- Moves a nut that sets a spring's force in a filament feeder.
- Datum: the inner face of a plastic end wall, x = 0, on the screw's axis; x runs into the housing.
- Wall: 2 mm thick, with a 4.1 mm hole. It is split along the axis, so the screw is laid in sideways. It must take the screw's thrust.
- Nut: M4, 3.2 mm thick, kept from turning in a hexagonal channel 7.2 mm across flats. Its rear face must travel from x = 1.2 to 4.5.
- Spring: 4.5 mm inside, rests on the nut's front; up to 55 N. A lever's pip comes as near as x = 15.1.
- Outside, a plastic thumbwheel is moulded on between x = −6.9 and −2.2.
- Twist: up to 350 N mm against the nut's stops, or about 440 N of thrust.
- 50,000 a year; must not rust indoors.

Because the wall is split, the screw can have a solid collar inside it and a wheel outside, with no clip. The collar is 6.9 mm across and 1.2 mm thick. Inside its rounded edge it has 18 mm² of bearing area on the wall: 3.1 MPa from the spring and 24 MPa from a hard twist.

The part is cold headed in C10C steel, with thread and knurl rolled, which wastes little metal at this quantity. Nickel plating keeps rust off.

The shank is 3.9 mm in diameter and runs in the wall's 4.1 mm hole. Beside the collar the thread stops at a relief, 3.1 mm in diameter and 0.8 mm wide, so the nut can run right up to the collar. In that section 440 N makes 58 MPa of tension and the full twist 60 MPa of shear, together √(58² + 3 × 60²) = 119 MPa, which this steel stands.

The M4 thread ends at x = 10.7. There it still guides the spring from inside, and stays 4 mm clear of the lever's pip.

The model, in OpenSCAD:

```openscad
// Tension screw. z runs into the housing, as the brief's x does; the wall's inner face, x = 0 (END_WALL), is at z = 8.5.

$fn = 96;

WALL = 2;
EDGE = 0.3;  // broken edges
LEFT = -21.7;
END_WALL = LEFT + WALL;
SCREW_D = 4;
SHANK_D = 3.9;
SCREW_COLLAR_D = 6.9;
SCREW_COLLAR_T = 1.2;
SCREW_TIP = -9;
THREAD_RELIEF_D = 3.1;
THREAD_RELIEF_W = 0.8;
WHEEL_FACE = -28.2;
WHEEL_HOLE_DEPTH = 1.6;

collar = END_WALL - WHEEL_FACE;
relief = collar + SCREW_COLLAR_T;
thread = relief + THREAD_RELIEF_W;
tip = SCREW_TIP - WHEEL_FACE;

// half section of the collar, both rims rounded
module collar_profile() {
    hull() {
        square([SCREW_COLLAR_D / 2 - EDGE, SCREW_COLLAR_T]);
        for (z = [EDGE, SCREW_COLLAR_T - EDGE])
            translate([SCREW_COLLAR_D / 2 - EDGE, z])
                circle(r = EDGE);
    }
}

module screw() {
    rotate_extrude()
        union() {
            translate([0, WHEEL_HOLE_DEPTH])
                square([SHANK_D / 2, collar - WHEEL_HOLE_DEPTH]);
            translate([0, collar])
                collar_profile();
            translate([0, relief])
                square([THREAD_RELIEF_D / 2, THREAD_RELIEF_W]);  // lets the nut run up to the collar
            translate([0, thread])
                square([SCREW_D / 2, tip - thread]);
        }
}

screw();
```
